On the turning insert of an oil-filled tap changer, each of three phases needs a screen above its lifting rods, so that their ends don't concentrate the field toward the live parts overhead at the 140 kV test, for which 56 mm of oil must stay clear. The screen lies on two metal tabs at the phase's potential, with M5 threads 180° apart at radius 90; measured from the tabs' top face, the rods (8 mm thick, at radius 105) rise to 29 mm below, and the nearest live metal starts 87.5 mm above at radius 141. An insulating shaft of 100 mm passes through the middle, no gas may stay trapped when the oil at up to 100 °C is filled in, and the insert is lifted out 30 mm off centre past contacts at radius 154, which leaves the screen a radius of 124; we need 900 a year.

The screen has to show the next phase a smooth, rounded surface and still pass the fixed contacts. I spin it from 1.5 mm sheet of aluminium 1050, over a split mandrel because the rim curls back under itself.

The rim is a half circle of 10 mm outside radius. It turns the cut edge underneath and inward, where it doesn't face the live parts above. At 115 mm outer radius it covers the rods, which reach 109, and keeps 9 mm inside the limit of 124. It hangs 18.5 mm below the tabs, so the rods at full lift stay 10.5 mm clear. From the rim to the nearest live metal above there are about 93 mm of oil, against the 56 needed.

The middle is a flat disc with a hole of 104. The 2 mm left round the shaft lets gas out from under the disc. Two holes of 6.6 take the M5 screws with some play for the tabs' position.

The model, in CadQuery:

```python
"""Grading ring. Its rolled rim screens the lifting rods below it from the live parts above."""

import math
import cadquery as cq

CLEARANCE = {4: 4.5, 5: 5.5, 6: 6.6, 8: 9, 10: 11, 12: 13}  # holes for screws
SHAFT_R = 50
SIDE_AZ = (90, 270)  # of the two screws that hold the ring on its tabs
GRADING_R = 115
GRADING_T = 1.5
GRADING_CURL = 10
GRADING_SCREW_R = 90


def polar(r, az):
    return (r * math.cos(math.radians(az)), r * math.sin(math.radians(az)))


centre = (GRADING_R - GRADING_CURL, GRADING_T - GRADING_CURL)
bore_r = SHAFT_R + 2  # air escapes round the shaft
inner_curl = GRADING_CURL - GRADING_T

result = (
    cq.Workplane("XZ")
    .moveTo(bore_r, 0)
    .lineTo(centre[0], 0)
    .threePointArc((centre[0] + inner_curl, centre[1]), (centre[0], centre[1] - inner_curl))
    .lineTo(centre[0], centre[1] - GRADING_CURL)
    .threePointArc((GRADING_R, centre[1]), (centre[0], GRADING_T))
    .lineTo(bore_r, GRADING_T)
    .close()
    .revolve(360, (0, 0), (0, 1))
    .copyWorkplane(cq.Workplane("XY", origin=(0, 0, GRADING_T)))
    .pushPoints([polar(GRADING_SCREW_R, az) for az in SIDE_AZ])
    .hole(CLEARANCE[6])
)
```
